- A moving contact for a toy's push button: it rests against an upper contact and is pressed down to a lower one.
- Datum: the centre of the button's pip, 1.4 mm across.
- Both fixed contacts are at (0, 5) mm. The upper one holds the blade 0.35 mm below its free height; the lower one is a further 0.8 mm down.
- Seat: level with the free blade, from x = 18.2 to 29.3, with 2 mm rivets at (21.5, 5) and (26, 5).
- Button guides pass at (0, ±8.5), 1.7 mm thick. Another live blade runs beyond y = −3.
- A lead core, 1.4 mm thick, is soldered on past the seat.
- A child should need 1 to 2 N to make contact.
- 0.6 A, briefly 2.2 A.
- 100,000 a year: two in each toy, one of them turned over.

The blade is spring and conductor in one, so it is phosphor bronze, blanked from hard strip along the grain. It stays flat: the contacts have their own points, and a flat piece can be turned over for the second button.

The spring part is 4 mm wide, 0.4 thick and free for 18.2 mm, which makes 3 × 110,000 × 0.0213/18.2³ = 1.17 N/mm. At rest it presses on the upper contact with 0.35 × 1.17 = 0.4 N, and it meets the lower one at 1.15 × 1.17 = 1.3 N. A 0.3 mm strip would rest with only 0.17 N. The bending stress at contact is about 230 MPa, low for hard bronze.

A pad reaches sideways under the pip and stops at y = −1.5, which leaves 1.5 mm to the other blade. Two 2.1 mm holes keep the blade from turning. The tail runs 5.5 mm past the last rivet for the solder.

The model, in build123d:

```python
"""Switch blade. About the button's pip. The second blade is the same, turned over."""

from build123d import *

RIVET_HOLE = 2.1
BLADE_T, BLADE_W, BLADE_Y, BLADE_RIVETS, BLADE_TAIL = 0.4, 4, 5, (21.5, 26), 5.5  # rivets from the button


def rounded_outline(points, radius):
    with BuildSketch() as sketch:
        with BuildLine():
            FilletPolyline(*points, radius=radius, close=True)
        make_face()
    face = sketch.face()
    return face if face.normal_at().Z > 0 else -face


near, far, end = BLADE_Y - BLADE_W / 2, BLADE_Y + BLADE_W / 2, BLADE_RIVETS[1] + BLADE_TAIL
with BuildPart() as blade:
    with BuildSketch():
        add(rounded_outline([(-2, -1.5), (2, -1.5), (2, near), (end, near), (end, far), (-2, far)], 0.6))
        with Locations(*((x, BLADE_Y) for x in BLADE_RIVETS)):
            Circle(RIVET_HOLE / 2, mode=Mode.SUBTRACT)
    extrude(amount=BLADE_T)

result = blade.part
```
